Oil mist and dust must stay out of the joint between a motor's drum and its encoder cover, at up to about 90 °C. The cover slides over a round spigot of 94.35 mm on the drum, and its rim, 101.2 mm outside with a chamfered mouth of 95.5 mm, faces a flat shoulder 103 mm across; when the two castings meet metal to metal, 0.8 mm is left between rim and shoulder. The three clamping screws pass inside the spigot, and 3,000 motors a year need one each.

Since the castings stop against each other, the gap is fixed and the gasket only has to fill it under pressure. A 1 mm sheet squeezed to 0.8 mm is compressed by a fifth, whatever the screws are tightened to.

Nitrile rubber stands oil and this temperature. The ring is die-cut from sheet, 94.7 mm inside and 101 mm outside: 0.35 mm over the spigot, so it drops on without stretching and lies flat, and flush with the rim. The rim presses on about 2.8 mm of its width all round. As the screws run inside the spigot, the ring needs no holes.

The model, in build123d:

```python
"""Cover gasket."""

from build123d import *

GASKET_T = 1
DRUM_SPIGOT_D = 94.5
COVER_RIM_D = 101


def outline(corners, plane=Plane.XY):
    """A face through corners (u, v) or (u, v, corner radius)."""
    with BuildSketch(plane) as sketch:
        Polygon(*[c[:2] for c in corners], align=None)
        for u, v, radius in (c for c in corners if len(c) > 2):
            fillet(sketch.vertices().sort_by_distance((u, v, 0))[0], radius)
    return sketch.sketch


def section(corners):
    """Half of a round piece's section."""
    return outline(corners, Plane.XZ)


def sleeve(bore, outside, length, edge=0, start=0):
    """The section of a ring, with its edges chamfered."""
    a, b, end = bore / 2, outside / 2, start + length
    if not edge:
        return [(a, start), (b, start), (b, end), (a, end)]
    return [(a, start + edge), (a + edge, start), (b - edge, start), (b, start + edge), (b, end - edge), (b - edge, end), (a + edge, end), (a, end - edge)]


with BuildPart() as gasket:
    revolve(section(sleeve(DRUM_SPIGOT_D + 0.2, COVER_RIM_D, GASKET_T)), Axis.Z)

result = gasket.part
```
